Two of these jaws, 6,000 a year, close a miniature air gripper by sliding 2 mm inward in a greased channel 5.15 mm wide. Taking heights from the axes of the two 2 mm guide rods, which lie 5.4 apart and reach at least 9.2 from the gripper's centre, and distances with the jaw open: a rising V-shaped wedge pulls it in, the flank at 54.5° to the travel passing 3.8 from the centre at height -5.0, where the V's floor also stops after 2.8 of rise; the wedge's prongs reach 5.1 out and rise to -1.0. A spring 2.8 in diameter at height 1.4 pushes from 8.3 out with up to 4.4 N, a fixed bridge crosses at 3.6 within 3.1 of the centre, the finger (3 mm key, M2.5 screw with 4 mm of thread) sits at 3.3, 10.25 out, and the pair must squeeze to 20 long; loads are 20 N of lift from the wedge, 10 N upward and 0.1 N m.

A tooth, a notch, a pocket and a stepped top on a piece 10 mm long would take much milling, so the jaw is metal injection moulded. The 420 steel is hardened for the sliding ramp.

The tooth reaches down to the stopping height, and its ramp matches the wedge at 1.4 to 1. Behind it a notch 3.04 mm high makes room for the prong and slopes out, so that the wheel grinding the ramp runs clear.

The grooves are 2.02 mm in diameter and about 0.8 mm deep. They are reamed before hardening, while the steel is soft, and the rods are picked from diameter grades to leave 0.01 to 0.03 mm of play. A wheel dressed to the grooves' radius could also grind them after hardening, from the jaw's open sides.

The spring pocket, 3 mm wide and 5.3 deep, has, behind its lead-in, about 0.7 mm of steel to the notch, and about 0.5 mm to the grooves and to the land above. That land is 0.7 mm lower than the pad and passes under the bridge. The finger slot is 3.03 mm wide and 0.8 deep, with 4.7 mm of blind thread below it.

CAD program (FreeCAD, mm):

```python
"""Jaw. X runs outward from its inner end, which is 3 from the gripper's centre when open.
Z runs up from its underside, 3.8 below the rod axes.
Only HEIGHT, ROD_Z and JAW_Z count from the gripper's lower end."""

import math
import FreeCAD as App
import Part
from FreeCAD import Vector

HEIGHT = 27.2  # over the jaws
STROKE = 2  # of each jaw
PISTON_STROKE = 2.8  # the V-shaped wedge is the piston's upper end
EDGE = 0.1
LEAD_ANGLE = 30  # lead-in of the spring pocket
LEAD = 0.25
LEAD_LENGTH = LEAD / math.tan(math.radians(LEAD_ANGLE))
DRILL_POINT = 140
DRAFT = 0.5
ROD_D = 2
ROD_Y = 2.7
ROD_Z = 23.1
JAW_L = 10  # squeezed together, the two jaws are 20 long
JAW_W = 4.95  # 5 +0/-0.1
JAW_H = 7.9
JAW_Z = HEIGHT - JAW_H
JAW_CORNER = 0.5
JAW_CHAMFER = 0.2
PAD_X = JAW_L - 7.4
LAND_DROP = 0.7
SLOT_W = 3.03  # finger slot, 3 +0.02/+0.05
SLOT_DEPTH = 0.8
SLOT_X = JAW_L - 2.75
FINGER_THREAD = 2.5  # M2.5, takes 4 mm of screw
FINGER_PITCH = 0.45
FINGER_THREAD_DEPTH = 4.7
FINGER_DRILL_DEPTH = 5.4
GROOVE_D = ROD_D + 0.02  # reamed before hardening
GROOVE_H = ROD_Z - JAW_Z
RAMP_RISE = PISTON_STROKE / STROKE
TOOTH_TIP = 0.8
TOOTH_ROUND = 0.8  # clears the root of the prong
TOOTH_DROP = 1.2  # the open jaw's tooth hangs so deep in the piston's V
NOTCH_H = 3.2  # room for the piston's prong, up to the corner before it is rounded
NOTCH_END = 7.3  # clears the wheel that grinds the ramp
NOTCH_ROUND = 0.3
POCKET_D = 3
POCKET_MOUTH_D = 3.3
POCKET_DEPTH = 5.3
POCKET_H = 5.2

X_AXIS = Vector(1, 0, 0)


def point_length(diameter, angle=DRILL_POINT):
    """Length of a drill's cone."""
    return diameter / 2 / math.tan(math.radians(angle / 2))


def edges_at(shape, place):
    """The edges that run across the jaw at this place (x, z) of its side view."""
    middle = Vector(place[0], 0, place[1])
    return [e for e in shape.Edges if (e.CenterOfMass - middle).Length < 1e-4]


def jaw_blank():
    """The jaw without its holes."""
    land, seat = JAW_H - LAND_DROP, JAW_H - SLOT_DEPTH
    slot_in, slot_out = SLOT_X - SLOT_W / 2, SLOT_X + SLOT_W / 2
    tip = (TOOTH_TIP, -TOOTH_DROP)
    ridge = (TOOTH_TIP + (TOOTH_DROP + NOTCH_H) / RAMP_RISE, NOTCH_H)

    # Land, pad, finger slot and lip; below, the tooth with the ramp that the piston's V pulls on
    side = [(0, -TOOTH_DROP), tip, ridge, (NOTCH_END, 0), (JAW_L, 0), (JAW_L, JAW_H), (slot_out, JAW_H),
            (slot_out, seat), (slot_in, seat), (slot_in, JAW_H), (PAD_X, JAW_H), (PAD_X, land), (0, land)]
    points = [Vector(x, -JAW_W / 2, z) for x, z in side]
    jaw = Part.Face(Part.makePolygon(points + points[:1])).extrude(Vector(0, JAW_W, 0))
    jaw = jaw.makeFillet(TOOTH_ROUND, edges_at(jaw, tip))
    jaw = jaw.makeFillet(NOTCH_ROUND, edges_at(jaw, ridge))
    jaw = jaw.makeChamfer(JAW_CHAMFER, [e for e in jaw.Edges if abs(e.CenterOfMass.z) < EDGE])

    for out in (-1, 1):
        points = [Vector(JAW_L, out * (JAW_W / 2 - JAW_CORNER), 0),
                  Vector(JAW_L, out * JAW_W / 2, 0),
                  Vector(JAW_L - JAW_CORNER, out * JAW_W / 2, 0)]
        corner = Part.Face(Part.makePolygon(points + points[:1])).extrude(Vector(0, 0, JAW_H))
        jaw = jaw.cut(corner)

    upper = [e for e in jaw.Edges if e.CenterOfMass.z > seat - EDGE and e.CenterOfMass.x > EDGE]
    jaw = jaw.makeChamfer(JAW_CHAMFER, [e for e in upper if e.CenterOfMass.z > JAW_H - EDGE
                                        or abs(e.CenterOfMass.y) > EDGE])

    # Guide grooves, with a lead-in at each end
    radius, mouth = GROOVE_D / 2, GROOVE_D / 2 + JAW_CHAMFER
    for y in (-ROD_Y, ROD_Y):
        jaw = jaw.cut(Part.makeCylinder(radius, JAW_L, Vector(0, y, GROOVE_H), X_AXIS))
        jaw = jaw.cut(Part.makeCone(mouth, radius, JAW_CHAMFER, Vector(0, y, GROOVE_H), X_AXIS))
        jaw = jaw.cut(Part.makeCone(radius, mouth, JAW_CHAMFER, Vector(JAW_L - JAW_CHAMFER, y, GROOVE_H), X_AXIS))
    return jaw


def spring_pocket():
    """The drafted hollow in the jaw's inner end, with its lead-in."""
    centre = Vector(0, 0, POCKET_H)
    end_radius = POCKET_D / 2 - POCKET_DEPTH * math.tan(math.radians(DRAFT))
    hollow = Part.makeCone(POCKET_D / 2, end_radius, POCKET_DEPTH, centre, X_AXIS)
    lead_in = Part.makeCone(POCKET_MOUTH_D / 2, POCKET_MOUTH_D / 2 - LEAD, LEAD_LENGTH, centre, X_AXIS)
    return hollow.fuse(lead_in).removeSplitter()


blank, pocket = jaw_blank(), spring_pocket()
core = FINGER_THREAD - FINGER_PITCH
jaw = blank.cut(pocket)

# Blind thread for the finger's screw
seat = JAW_H - SLOT_DEPTH
drill_end = seat - FINGER_DRILL_DEPTH
point = point_length(core)
jaw = jaw.cut(Part.makeCylinder(FINGER_THREAD / 2, FINGER_THREAD_DEPTH, Vector(SLOT_X, 0, seat - FINGER_THREAD_DEPTH)))
jaw = jaw.cut(Part.makeCylinder(core / 2, FINGER_DRILL_DEPTH, Vector(SLOT_X, 0, drill_end)))
jaw = jaw.cut(Part.makeCone(0, core / 2, point, Vector(SLOT_X, 0, drill_end - point)))

result = jaw.removeSplitter()
Part.show(result)
```
